- Keeps a track belt from wandering inward off its pulley, and turns with the pulley.
- Datum: the pulley's shoulder, where its teeth end. Distances run from there toward the robot's body.
- Pulley spigot: 103.95 mm diameter, 0 to 10 mm.
- Belt edge: at 16 mm, with 0.8 mm of side play wanted. Tooth tips run at 107.75 mm diameter; the belt's back is at 118.75 mm.
- Fixed axle flange: 103 mm diameter, from 16 to 21 mm. Its screw heads start at 11 mm and stay inside 102.5 mm.
- Fixed body face: at 21 mm.
- Side push while turning on the spot: about 140 N.
- Wet and gritty.
- 40 a year.

The guiding face must stand 16.8 mm from the shoulder, but the pulley's spigot ends at 10 mm and a fixed flange fills the middle. So the rim becomes a thin sleeve with a flange at its end, reaching over the fixed parts.

The sleeve has a 104 mm bore, which clears the axle flange by 0.5 mm all round. Outside it is 107.4 mm, just under the belt's tooth tips. That fixes the wall at 1.7 mm, too thin for screws, so it is bonded to the spigot. The bond area is π × 104 × 10 = 3,270 mm², and 140 N loads it to only 0.04 MPa on average.

The flange is 3 mm thick and ends 1.2 mm before the body. Its 118 mm diameter covers nearly the whole belt edge yet stays below the belt's back, so it does not strike a step. I turn it from 6061 tube.

The model, in CadQuery:

```python
"""Inner rim.

z runs along the axis, outward from the robot's middle. The pulley's shoulder lies at z = 36, so a distance in the brief is 36 - z.
"""

import cadquery as cq

LEAD_IN = 0.5
RIM_D, RIM_T = 118, 3
TRACK_IN = 20
TRACK_PLAY = 0.8
LAND_D = 107.4
SKIRT_BORE = 104
SKIRT_END = 36
INNER_RIM_FACE = TRACK_IN - TRACK_PLAY
START = INNER_RIM_FACE - RIM_T

# (radius, z) around the half section, with a lead-in on every edge that stands out
half_section = [
    (RIM_D / 2 - LEAD_IN, START),
    (RIM_D / 2, START + LEAD_IN),
    (RIM_D / 2, INNER_RIM_FACE - LEAD_IN),
    (RIM_D / 2 - LEAD_IN, INNER_RIM_FACE),
    (LAND_D / 2, INNER_RIM_FACE),
    (LAND_D / 2, SKIRT_END - LEAD_IN),
    (LAND_D / 2 - LEAD_IN, SKIRT_END),
    (SKIRT_BORE / 2 + LEAD_IN, SKIRT_END),
    (SKIRT_BORE / 2, SKIRT_END - LEAD_IN),
    (SKIRT_BORE / 2, START + LEAD_IN),
    (SKIRT_BORE / 2 + LEAD_IN, START),
]

rim = cq.Workplane("XZ").polyline(half_section).close().revolve(360, (0, 0, 0), (0, 1, 0))

result = rim
```
